Under a cabinet's floor run two folded channels of 3 mm plate, open at the top, with the castors bolted to their undersides. Cross ribs inside keep a channel's bottom from bending at the castors.

- Inside the channel: 202.5 mm between the walls, 40.5 mm from its bottom to the cabinet floor above, 3 mm radius in both lower corners
- Castor axis 60.5 mm from the outer wall; one rib stands 37 mm from the axis and one 50 mm on its other side
- Worst load on a castor 1,060 N, when uneven ground leaves two to carry the cabinet; the wheel trails the castor axis by 35 mm, in any direction
- A further rib in each channel stands under a rack post, which brings about 120 N
- The finished shell is washed, and water must run along the channel past every rib
- Out of sight in use
- 1,200 a year

A flat plate across the channel is enough: 3 mm 304, laser-cut, with no bends, and welded in. It is 202.1 mm wide, so it drops between the walls with 0.2 mm at each end for the weld. It is 40.5 mm high and reaches the floor above, so the rib under the post takes that load directly.

The castor swivels, so its wheel can stand almost under one rib. Even with the whole 1,060 N at that rib's middle, the moment is 1,060 × 202.5 / 4 = 53.7 Nm. On a section of 3 × 40.5² / 6 = 820 mm³ the stress is 65 MPa, low for 304.

Both lower corners are cut off by 8 mm. They clear the channel's 3 mm radii, which would otherwise hold the rib off the bottom, and they leave a way for wash water. Nobody sees the rib, so it is deburred and passivated but not polished.

The model, in CadQuery:

```python
"""Channel rib. Its cut corners clear the channel's bends and let the wash water out."""

import cadquery as cq

SHEET = 1.5
PLATE = 3
SEAM = 0.2  # gap in a corner that is welded shut
WIDTH = 1000
END_RAIL = 45
HALF = WIDTH / 2
INNER = HALF - SHEET
CHANNEL_X, CHANNEL_H = 290, END_RAIL - SHEET  # inner wall and height of the base channels
RIB_SNIPE = 8

half = (INNER - CHANNEL_X) / 2 - PLATE - SEAM
rib = (
    cq.Workplane("XY", origin=(0, PLATE, 0))
    .box(2 * half, CHANNEL_H - PLATE, PLATE, centered=(True, False, True))
    .edges("|Z")
    .edges("<Y")
    .chamfer(RIB_SNIPE)
)

result = rib
```
